A stainless lifting eye hangs an underwater vehicle from its crane. The eye drops between two welded aluminium beams with room to spare, and the gap on each side must be filled before the bolts are drawn up.

- The eye is 20 mm thick and 200 mm wide; the beams' faces are nominally 24 mm apart. After welding, the gap on one side may be anything from 1 to 3 mm.
- Measured up from the lower edge of beams and eye, four M16 bolts pass at 50 and 140 mm, 65 mm either side of centre.
- The beams are 280 mm high.
- The eye carries 177 kN, which the bolts hand to the beams.
- It goes in from below, after the eye.
- Seawater reaches the joint.
- 96 a year.

Without a filler, the bolts would pull the beams inward and bend them at their welds. A flat plate the size of the joint prevents that: 200 mm wide like the eye, 230 mm high from the beams' lower edge, and so 50 mm short of their top. The corners are rounded at 10 mm to slide up easily.

The nominal thickness is 2 mm, half of 24 - 20. Because the gap varies, the same outline is cut by laser from 1, 1.5, 2, 2.5 and 3 mm sheet and the fitter picks the thickest that goes in. Less than 0.5 mm a side is then left for the bolts to close; steps of a whole millimetre would leave almost 1 mm. Four 17.5 mm holes clear the M16 bolts and are drilled in a jig. The bolts carry the load across, so the shim is only squeezed.

It is 5052-H32 sheet, aluminium like the beams, and hard anodised. The hard oxide also keeps the stainless eye from lying bare on the aluminium in seawater.

CAD program (build123d, mm):

```python
"""Lift shim. The eye drops between its beams with 4 mm to spare; a shim on each side then fills the gap.

z is measured up from the vehicle's axis: the lower edge of beams, eye and shim lies at 560."""

import functools
from collections import namedtuple
from build123d import *

LIFT_BEAM = (560, 840)
LIFT_EYE = (200, 40, 885, 60)
LIFT_BOLTS = (65, 610, 700)
LIFT_SHIM = (2, 790)  # thickness, chosen from 1 to 3 to suit the welded gap, and top edge
THREAD = {3: (0.5, 3.4, 5.5, 2.5), 4: (0.7, 4.5, 7, 3), 5: (0.8, 5.5, 8.5, 4), 6: (1, 6.6, 10, 5), 8: (1.25, 9, 13, 6), 10: (1.5, 11, 16, 8),
          12: (1.75, 13.5, 18, 10), 16: (2, 17.5, 24, 14)}


def polygon(points):
    return Face(Wire.make_polygon(points))


def along_y(x, y, z, way=1):
    return Pos(x, y, z) * Rot(-90 * way, 0, 0)


Drilling = namedtuple("Drilling", "place d depth tap pitch tap_depth sink ream", defaults=(0, 0, 0, 0, False))
DRILLED = []  # the holes of the piece in hand, for its drill jig


def plain(places, d, depth):
    return [Drilling(place, d, depth) for place in places]


def clear(places, m, depth):
    return plain(places, THREAD[m][1], depth)


@functools.cache
def drill_shape(d, depth, tap, tap_depth, sink):
    lead = 1 + d / 5
    mouth = [(sink / 2 + lead, lead), (d / 2, (d - sink) / 2)] if sink else [(tap / 2, lead), (tap / 2, -tap_depth), (d / 2, -tap_depth)] if tap else [(d / 2, lead)]
    return Solid.revolve(Plane.XZ * polygon([(0, lead), *mouth, (d / 2, -depth), (0, -depth - 0.3 * d)]), 360, Axis.Z).rotate(Axis.Z, 20)


def drill(holes, frame=Location()):
    """Cuts holes in the part that is being built; frame is where that part lies among the holes."""
    holes = [hole._replace(place=frame.inverse() * hole.place) for hole in holes]
    DRILLED.extend(holes)
    add([h.place * drill_shape(h.d, h.depth, h.tap, h.tap_depth, h.sink) for h in holes], mode=Mode.SUBTRACT)


def across_y(face, y0, y1, mode=Mode.ADD):
    """Extrudes a side view (x, z) from y0 to y1."""
    extrude(Plane.XZ.offset(-y0) * face, y1 - y0, dir=(0, 1, 0), mode=mode)


def window(y, z, radius=60):
    with BuildSketch() as opening:
        with Locations((sum(y) / 2, sum(z) / 2)):
            RectangleRounded(abs(y[1] - y[0]), abs(z[1] - z[0]), radius)
    return opening.face()


def both(*offsets):
    return [way * v for v in offsets for way in (-1, 1)]


def upright_plate(side_view, t, holes=()):
    with BuildPart() as plate:
        across_y(side_view, -t / 2, t / 2)
        if holes:
            drill(holes)
    return plate.part


def lift_bolts(x, y):
    return [along_y(x + dx, y, z) for dx in both(LIFT_BOLTS[0]) for z in LIFT_BOLTS[1:]]


t, top = LIFT_SHIM

result = upright_plate(window(both(LIFT_EYE[0] / 2), (LIFT_BEAM[0], top), 10), t, clear(lift_bolts(0, t / 2), 16, t + 1))
```
